This is the last gear in the drive arm of an off-road carrier: it takes torque from an idler and passes it to the wheel's shaft. It sees 490 N m at peak drive and 600 N m when the brake holds, at up to 75 rpm, in grease.

Stations run inboard from the back face of the wheel's inner bearing cone (35 mm bore), z = 0. The idler has 31 teeth of module 4 at 20°, lies 122 mm away, and is toothed from z = 7 to 33. The shaft has a hexagon 30.04 mm across flats up to z = 19.5, then an M25 thread that ends at z = 34. A 44 x 4 mm washer, a tab washer and a 7 mm nut clamp the gear against the cone.

The case leaves a 136 mm round pocket from z = 4 to 36.5. Nearer the cone, only a 72 mm bore is free. We need 360 a year.

A centre distance of 122 mm with a 31-tooth idler fixes 30 teeth. At 600 N m the tooth force is 600 / 0.06 = 10 kN. Over a 26 mm face that is 96 MPa, or about 250 MPa with the form factor, so I choose 42CrMo4, hobbed and then induction hardened on the teeth.

The bore is a broached hexagon, 30 mm across flats, pressed on the shaft's 30.04 mm. It carries the torque without a key.

A 48 mm boss reaches 7 mm past the teeth, through the narrow bore, to the cone. On the other face a 13 mm deep recess puts the washer's seat at z = 20, just past the hexagon, and sinks the nut within the gear's width.

Eight 16 mm holes in the 13 mm web save about 0.16 kg. The metal left between them sees some 17 MPa in shear.

The part in CadQuery (millimetres):

```python
"""Wheel gear.

Here z = 0 is the inboard face of the teeth, and z runs outboard to the cone at z = 33: the brief's z is 33 less this one.
GEAR_IN, GEAR_OUT, HUB_WEB and HUB_INNER are stations outboard from the vehicle's middle plane.
"""

import math
import cadquery as cq


def sin(a):
    return math.sin(math.radians(a))


def cos(a):
    return math.cos(math.radians(a))


def tan(a):
    return math.tan(math.radians(a))


def circle_of(count, d, start=0):
    return [(d / 2 * cos(start + 360 * k / count), d / 2 * sin(start + 360 * k / count)) for k in range(count)]


MODULE = 4
WHEEL_TEETH = 30
GEAR_WIDTH = 26
BACKLASH = 0.2
GEAR_IN = 594
GEAR_OUT = GEAR_IN + GEAR_WIDTH
HUB_INNER = 627
HUB_HEX = 30
HEX_PILOT = 29.8
HUB_WEB = 607


def tooth_gaps(teeth):
    """The gaps of a spur gear as a hob leaves them: involute flanks at 20 degrees over a root fillet, a tooth on +x."""
    pitch = MODULE * teeth / 2
    base, root, tip = pitch * cos(20), pitch - 1.25 * MODULE, pitch + MODULE + 1

    def involute(r):
        a = math.acos(min(base / r, 1))
        return math.degrees(math.tan(a) - a)

    def flank(r, side):
        a = 180 / teeth + side * (90 / teeth + math.degrees(BACKLASH / 2 / pitch) + involute(r) - involute(pitch))
        return r * cos(a), r * sin(a)

    def fillet_point(run, side):
        corner = math.pi * MODULE / 4 - (pitch - root) * tan(20) + BACKLASH / 2
        r, a = math.hypot(root, run), 180 / teeth + side * math.degrees((corner - run) / pitch + math.atan(run / root))
        return r * cos(a), r * sin(a)

    run = (pitch - root) / tan(20)
    low = math.hypot(root, run)
    radii = [low + (tip - low) * f for f in (0, 0.05, 0.15, 0.4, 0.7, 1)]
    gap = (
        cq.Workplane("XY")
        .moveTo(*fillet_point(0, 1))
        .threePointArc(fillet_point(0.65 * run, 1), flank(low, 1))
        .spline([flank(r, 1) for r in radii[1:]], includeCurrent=True)
        .lineTo(*flank(tip, -1))
        .spline([flank(r, -1) for r in radii[-2::-1]], includeCurrent=True)
        .threePointArc(fillet_point(0.65 * run, -1), fillet_point(0, -1))
        .close()
        .extrude(GEAR_WIDTH)
        .val()
    )
    return cq.Workplane("XY").polarArray(0, 0, 360, teeth).eachpoint(lambda loc: gap.moved(loc))


def tip_d(teeth):
    return MODULE * (teeth + 2)


WHEEL_HOLES = (16, circle_of(8, 67))
# (radius, z)
WHEEL_GEAR_SECTION = [
    (HEX_PILOT / 2, HUB_WEB - GEAR_IN),
    (86 / 2, HUB_WEB - GEAR_IN),
    (90 / 2, 0),
    (tip_d(WHEEL_TEETH) / 2, 0),
    (tip_d(WHEEL_TEETH) / 2, GEAR_OUT - GEAR_IN),
    (48 / 2, GEAR_OUT - GEAR_IN),
    (48 / 2, HUB_INNER - GEAR_IN - 0.5),
    (48 / 2 - 0.5, HUB_INNER - GEAR_IN),
    (HEX_PILOT / 2, HUB_INNER - GEAR_IN),
]


def make_wheel_gear():
    hole_d, spots = WHEEL_HOLES
    hexagon = cq.Workplane("XY").polygon(6, HUB_HEX / cos(30)).extrude(HUB_INNER - GEAR_IN)
    holes = cq.Workplane("XY").pushPoints(spots).circle(hole_d / 2).extrude(HUB_INNER - GEAR_IN)
    return (
        cq.Workplane("XZ")
        .polyline(WHEEL_GEAR_SECTION)
        .close()
        .revolve(360, (0, 0, 0), (0, 1, 0))
        .cut(tooth_gaps(WHEEL_TEETH))
        .cut(hexagon)
        .cut(holes)
    )


result = make_wheel_gear()
```
